This is the connector that holds most of a toy robot kit together: it joins two beams face to face. Take the seam between them as the datum. Each beam runs from 0.1 to 7.9 mm from it and has a 4.9 mm round hole, with a recess 6.0 mm across and 0.9 mm deep at both ends. The next piece may start 8.1 mm from the seam, so nothing may stick out. A child of eight should push either end in by hand at about 10 N and pull it out again at much the same, many times over. The joint shouldn't rattle. The hardest steady pull is about 4.5 N, where three of them hold a foot to its leg. One robot takes 64, or 3.2 million a year.

It has to snap, hold and let go again for years, so it must spring without tiring. Acetal does that and slides well. At 3.2 million a year it has to drop from an injection mould complete.

Each end is a tube with a 3.1 mm bore, opened by a 6.0 × 2.2 mm window that runs out through the tip in a 1.2 mm slit. The two halves can then close. Their lips are 5.5 mm across and 2.4 mm wide, so each half bends 0.34 mm before the lip's edges pass the 4.9 mm hole, well within the slit. The lip opens out behind the far recess's step, 7.0 mm from the seam, and its 40° ramp lets it out again at a pull.

A band of 4.94 mm in the middle of each end, where the tube springs, takes up the play. The collar, 5.8 mm across and 0.8 mm thick on each side, hides in the recesses and centres the pin. The tips end at 7.9 mm, flush with the beams.

The part in OpenSCAD (millimetres):

```openscad
// Pin.

$fn = 96;

PITCH = 8;
HOLE_D = 4.9;
DRAFT = 0.6;
LEAN = tan(DRAFT);
LEAD_IN = 0.3;
FLANGE_D = 5.8;
FLANGE_T = 0.8;
SHANK_D = 4.85;
SMOOTH_D = 4.7;
FRICTION_D = 4.94;  // a band in the middle of each module, where the pin springs
FRICTION_L = 3.0;
PIN_BORE = 3.1;
LIP_D = 5.5;
LIP_W = 2.4;
LIP_RAMP = 40;  // the ramp that lets a lip out again, in degrees
LIP_FOOT = 1.0;  // back from the end of the pin's last module
LIP_END = 0.55;
PIN_TIP = 0.1;
WINDOW_W = 2.2;  // through each module, and on to the tip
WINDOW_L = 6.0;
SLOT_W = 1.2;

modules = 2;
friction = true;

// Turns a profile of [x, radius] points about the x axis.
module revolve_x() {
    rotate([0, 90, 0]) rotate_extrude() mirror([1, -1, 0]) children();
}

// One side of a pin, from its collar toward +x: a tube with a window through each module, so that its two halves spring.
// The last window runs out in a slit; the lips there catch behind a hole's step, and their ramps let them out at a pull.
module prong(modules, friction = true) {
    end = modules * PITCH;
    shank = (friction ? SHANK_D : SMOOTH_D) / 2;
    tip = SMOOTH_D / 2;
    lip = LIP_D / 2;
    bore = PIN_BORE / 2;
    middles = [for (k = [0 : modules - 1]) (k + 0.5) * PITCH];
    ramp = 1 / tan(LIP_RAMP);
    foot = end - LIP_FOOT + (shank - HOLE_D / 2) * ramp;
    crest = end - LIP_FOOT + (lip - HOLE_D / 2) * ramp;
    wall = (bore + tip) / 2;  // the lips are rooted in the middle of the wall

    difference() {
        union() {
            revolve_x() {
                polygon([
                    [0, bore - end * LEAN], [FLANGE_T, bore - end * LEAN],
                    [end - PIN_TIP, bore], [end - PIN_TIP, tip],
                    [foot, shank], [0, shank]
                ]);
                if (friction)
                    for (x = middles)
                        translate([x, 0]) polygon([
                            [-FRICTION_L / 2 - LEAD_IN, wall],
                            [FRICTION_L / 2 + LEAD_IN, wall],
                            [FRICTION_L / 2 + LEAD_IN, shank],
                            [FRICTION_L / 2, FRICTION_D / 2],
                            [-FRICTION_L / 2, FRICTION_D / 2],
                            [-FRICTION_L / 2 - LEAD_IN, shank]
                        ]);
            }
            // a lip on each half
            intersection() {
                revolve_x() polygon([
                    [foot, wall], [end - PIN_TIP, wall], [end - PIN_TIP, tip],
                    [end - LIP_END, lip], [crest, lip], [foot, shank]
                ]);
                cube([2 * end, PITCH, LIP_W], center = true);
            }
        }
        linear_extrude(PITCH, center = true) {
            for (x = middles)
                hull()
                    for (side = [-1, 1])
                        translate([x + side * (WINDOW_L - WINDOW_W) / 2, 0]) circle(d = WINDOW_W);
            translate([end, 0]) square([PITCH, SLOT_W], center = true);
        }
    }
}

union() {
    // the collar, which closes the bores
    rotate([0, 90, 0]) cylinder(d = FLANGE_D, h = 2 * FLANGE_T, center = true);
    rotate([0, 0, 180]) prong(1, friction);
    prong(modules - 1, friction);
}
```
